A servo motor's power lead leaves through the top of its aluminium frame, under a screwed-on plastic outlet. The bush seals the lead there and protects it. Datum: the frame's flat top, on the axis of the hole.
- Lead: round, 6.2 mm jacket.
- Frame: 8 mm hole through a wall 3.5 to 3.7 mm thick, with sharp edges.
- Outlet: a tapered socket above the hole, 10 mm across at the frame and 9 mm at its end, 5.8 mm up. Beyond it is a 6.8 mm passage for the lead. Two screws pull the outlet down to the frame.
- IP55, oil mist, frame up to about 100 °C.
- Epoxy is poured inside the frame afterwards and must not run out.
- One for each motor, 30,000 a year.

The screws that hold the outlet can do the sealing as well, if the bush is too big for its socket. I make its body 6.5 mm long for a depth of 5.8 and let it taper from 10 to 8.9 mm like the socket. That is about 10 % more rubber than there is room for, and nearly all of it has to go inward, on to the jacket.

A neck 8 mm across and 4 mm long hangs below and fills the hole in the frame. It reaches past the thickest part of the wall, so the jacket never touches a metal edge, and it holds the epoxy back. Its wall is 0.9 mm, and its lower edge is rounded to enter the hole.

The bore equals the jacket, 6.2 mm, so the lead threads through before anything is squeezed. NBR takes the oil and, for a static seal, the heat. It is pressed in a simple mould that parts at the wide end.

CAD program (FreeCAD, mm):

```python
"""Lead bush. Its neck lines the hole in the frame."""

import FreeCAD as App
import Part
from FreeCAD import Vector

LEAD_HOLE = 8
BUSH_D = 10
BUSH_L = 6.5
BUSH_NECK = 4
POWER_D = 6.2

neck = Part.makeCylinder(LEAD_HOLE / 2, BUSH_NECK, Vector(0, 0, -BUSH_NECK))
rim = [e for e in neck.Edges if abs(e.BoundBox.ZMax + BUSH_NECK) < 0.001]
neck = neck.makeFillet(0.3, rim)

body = Part.makeCone(BUSH_D / 2, (BUSH_D - 1.1) / 2, BUSH_L)
bore = Part.makeCylinder(POWER_D / 2, BUSH_NECK + BUSH_L, Vector(0, 0, -BUSH_NECK))

result = body.fuse(neck).cut(bore).removeSplitter()
Part.show(result)
```
